We need the connection at the lower end of a transformer's neutral stem, inside the oil; one a transformer, 500 a year.

The stem is copper, 20 across and upright. Your part is pulled up along it with about 7 kN, against a pressboard washer 37 across under a porcelain 70 across. Turning the nuts on top of the stem must never loosen it, since nobody can reach it once the tank is shut.

From below comes a flexible copper riser. Its flat end, 40 wide and 8 thick, lies level against the underside, with an M12 bolt 55 from the stem's axis. The nut and a conical washer 29 across sit on top. In that direction the next bushing's porcelain begins 92.5 from the axis.

A fault sends 20 kA through for 2 s. The oil around it is at up to 100 °C.

Both neighbours meet this part on level faces, so a flat bar is enough: a shoulder under the porcelain at one end and a lap for the riser at the other. It is sawn from 40 x 12 ETP copper, 95 long, then drilled and bored, with no tooling for 500 a year.

The stem's hole is 20.1, which leaves 0.05 a side for silver brazing. The joint has 750 mm² and sees 9 MPa under the pull. Being brazed, it can't be unscrewed from outside.

The 13.5 hole for the M12 bolt lies 55 from the stem, so the washer clears the porcelain by 55 - 14.5 - 35 = 5.5. Each hole is 20 from its end, which gives the riser a square 40 x 40 lap and keeps the bar 17.5 from the next porcelain.

Between the holes a fault puts 20 000 / 480 = 42 A/mm² through the bar, which warms it by about 23 K in 2 s.

CAD program (CadQuery, mm):

```python
"""Neutral foot. Brazed on the stem: its shoulder under the inner porcelain, and a palm for the riser. No torque from outside can undo it.
The origin lies on the underside, midway between the holes; the stem's axis is at x = 27.5, and z points up."""

import cadquery as cq

CLEAR = {3: 3.4, 5: 5.5, 6: 6.6, 8: 9, 10: 11, 12: 13.5, 16: 17.5, 20: 22}  # ISO 273
BRAZE_GAP = 0.05
N_STEM = 20
N_FOOT_T, N_FOOT_REACH = 12, 55  # the bar on the stem's lower end, and from the stem to its bolt
BAR_W = 40
length = N_FOOT_REACH + BAR_W
width = BAR_W
thickness = N_FOOT_T
holes = [(N_FOOT_REACH / 2, 0, N_STEM + 2 * BRAZE_GAP), (-N_FOOT_REACH / 2, 0, CLEAR[12])]

result = cq.Workplane("XY").rect(length, width).extrude(thickness)
for x, y, d in holes:
    result = result.cut(cq.Workplane("XY").center(x, y).circle(d / 2).extrude(thickness))
```
